A steel link tube, 46 x 26 mm inside with 1 mm inner corners, has a slot in its lower wall where a gas spring dips in. The slot is centred, up to 26 mm wide, and runs from 84 to 210 mm from the elbow pin. Something inside must stiffen that wall and give thread to screws from below.
- M6 screws for the spring's anchor: 147 and 212 mm from the pin, 18 mm off the centre line.
- 5 mm dowels stand 3 mm into the tube at 166 and 202, and a cable tie passes up at 156, all on the same line.
- Other ties run under the upper wall and need 3 mm there.
- Bending on the link: 25 N m.
- The link is lifted by hand, so weight counts.
- It goes in by the open end, before sleeves are welded across the tube at 0 and 380.
- 150 a year.

Between the slot's edge and the side wall there are 10 mm, and the screws lie in the middle of them. A flat bar 10 mm wide fills that strip, stands clear of the spring and takes every screw. It is 22 mm high, which leaves 4 mm for the ties.

It runs from 39 to 228 mm, past both ends of the slot, so it bridges the weakened wall. Two more M6 threads at 48 and 77 mm and one from the side at 220 hold it to the tube. If it carried the 25 N m alone, the section beside an M6 hole would see 25,000 / 323 = 77 MPa.

That suits 6061-T6, at 0.1 kg where steel would be 0.3. The bar is sawn to 189 mm, then drilled and tapped in a jig. One long edge has a 1 mm bevel, or the tube's corner would hold it off the walls. Over the dowels and the tie it has 5.5 mm clearance holes.

CAD program (FreeCAD, mm):

```python
"""Anchor rail. Lies in the upper link's corner, takes the anchor's screws and stiffens the slotted wall"""

import FreeCAD as App
import Part
from FreeCAD import Vector

LINK_TUBE = (50, 30, 2, 3)
LINK_HALF = LINK_TUBE[1] / 2
RAIL_Y, RAIL_W, RAIL_TOP, RAIL_ENDS = -18, 10, 9, (-228, -39)
RAIL_SCREW_X, ANCHOR_SCREW_X, CROSS_SCREW = (-77, -48), (-212, -147), (-220, 2)
ANCHOR_DOWEL_X = (-202, -166)
ANCHOR_DOWEL_D = 5
LONG_TIE_X = -156
UP = Vector(0, 0, 1)
AFT = Vector(1, 0, 0)
FAR = Vector(0, 1, 0)


def outline(corners, x):
    """A face through corners (y, z) in the y-z plane at x."""
    points = [Vector(x, y, z) for y, z in corners]
    return Part.Face(Part.makePolygon(points + points[:1]))


def hole(at, way, d, depth):
    lead = 0.3  # chamfer at the mouth
    mouth = Part.makeCone(d / 2 + lead, d / 2, lead, at, way)
    return mouth.fuse(Part.makeCylinder(d / 2, depth - lead, at + way * lead, way))


RAIL_BOTTOM = -LINK_HALF + LINK_TUBE[2]
RAIL = [
    (RAIL_Y - RAIL_W / 2 + 1, RAIL_BOTTOM),
    (RAIL_Y + RAIL_W / 2, RAIL_BOTTOM),
    (RAIL_Y + RAIL_W / 2, RAIL_TOP),
    (RAIL_Y - RAIL_W / 2, RAIL_TOP),
    (RAIL_Y - RAIL_W / 2, RAIL_BOTTOM + 1),
]
RAIL_HOLES = [
    *(hole(Vector(x, RAIL_Y, RAIL_BOTTOM), UP, 6, RAIL_TOP - RAIL_BOTTOM) for x in ANCHOR_SCREW_X + RAIL_SCREW_X),
    hole(Vector(CROSS_SCREW[0], RAIL_Y - RAIL_W / 2, CROSS_SCREW[1]), FAR, 6, RAIL_W),
    *(hole(Vector(x, RAIL_Y, RAIL_BOTTOM), UP, ANCHOR_DOWEL_D + 0.5, RAIL_TOP - RAIL_BOTTOM) for x in (*ANCHOR_DOWEL_X, LONG_TIE_X)),
]

rail = outline(RAIL, RAIL_ENDS[0]).extrude(AFT * (RAIL_ENDS[1] - RAIL_ENDS[0]))
rail = rail.cut(RAIL_HOLES)

result = rail.removeSplitter()
Part.show(result)
```
